- Makes the bearing end of a winding reel: one goes into each end of a stainless tube, 50.8 mm outside and 1.6 mm thick, and stays there.
- Datum: the tube's end face.
- An open plain bearing, 24 mm wide, is centred 42 mm out. On one side it takes the journal directly in a 20.3 mm seat, on the other over a sleeve of 20.04 mm bore.
- On one end a gear of 20 mm bore, 16 mm wide, must stand with its side face 8 mm out.
- Two cones of 51.4 mm bore, which hold the film's core, slide over the ends on to the tube; the one away from the gear comes off again for each new core.
- The bearing's bracket ends 58 mm out. The operator lifts the reel out by its ends, which get caps for 20 mm rod.
- Load: 150 N at each bearing, turning at up to 8 rpm.
- Film dust and adhesive powder; wiped with solvent. Quantity: 400 a year.

Gear, sleeve and cap all ask for a 20 mm journal, and strength allows it easily. From the bearing's centre to the shoulder is 34 mm, so 150 N × 34 mm gives 5.1 N·m and about 7 MPa.

The end is turned from 304 stainless bar, which welds to the tube and needs no coating that would wear in the bearing or lift under solvent. Two solid ends would shut the tube airtight, and the heated air would blow through the last of the weld. So the end that takes the gear, drawn here, has a 4 mm vent hole through collar and spigot, parallel to the axis and 16 mm from it; the gear then covers it. The other end is the same but undrilled, as nothing there would keep dust and solvent out of the hole.

A 47.2 mm spigot, 12 mm long, centres it in the tube's 47.6 mm bore. Next comes a collar of the tube's diameter, 8 mm wide, whose face is the gear's stop. Its outer corner is chamfered 3 mm. The cones pass it with 0.3 mm all round, so the weld is ground flush.

The journal is 19.98 mm, a sliding fit for gear and sleeve, with a 1 mm chamfer to lead them on. It ends 124 mm out, 66 mm beyond the bracket, as a hold for lifting the reel.

The part in CadQuery (millimetres):

```python
"""Reel end."""

import cadquery as cq

REEL_D = 50.8
REEL_WALL = 1.6
REEL_SPIGOT, REEL_FLANGE, JOURNAL_D, JOURNAL_END = 12, 8, 20, 124
VENT_D, VENT_AT = 4, 16  # for welding; only in the end that takes the gear, which covers it


def reel_end_outline():
    spigot, journal = REEL_D - 2 * REEL_WALL - 0.4, JOURNAL_D - 0.02
    return [(spigot - 2, -REEL_SPIGOT), (spigot, 1 - REEL_SPIGOT), (spigot, 0), (REEL_D, 0), (REEL_D, REEL_FLANGE - 3),
            (REEL_D - 6, REEL_FLANGE), (journal, REEL_FLANGE), (journal, JOURNAL_END - 1), (journal - 2, JOURNAL_END)]


outline = reel_end_outline()

result = (
    cq.Workplane("XZ")
    .polyline([(0, outline[0][1]), *[(d / 2, z) for d, z in outline], (0, outline[-1][1])])
    .close()
    .revolve(360, (0, 0, 0), (0, 1, 0))
    .cut(cq.Workplane("XY", origin=(VENT_AT, 0, -REEL_SPIGOT - 1)).circle(VENT_D / 2).extrude(REEL_SPIGOT + REEL_FLANGE + 2))
)
```
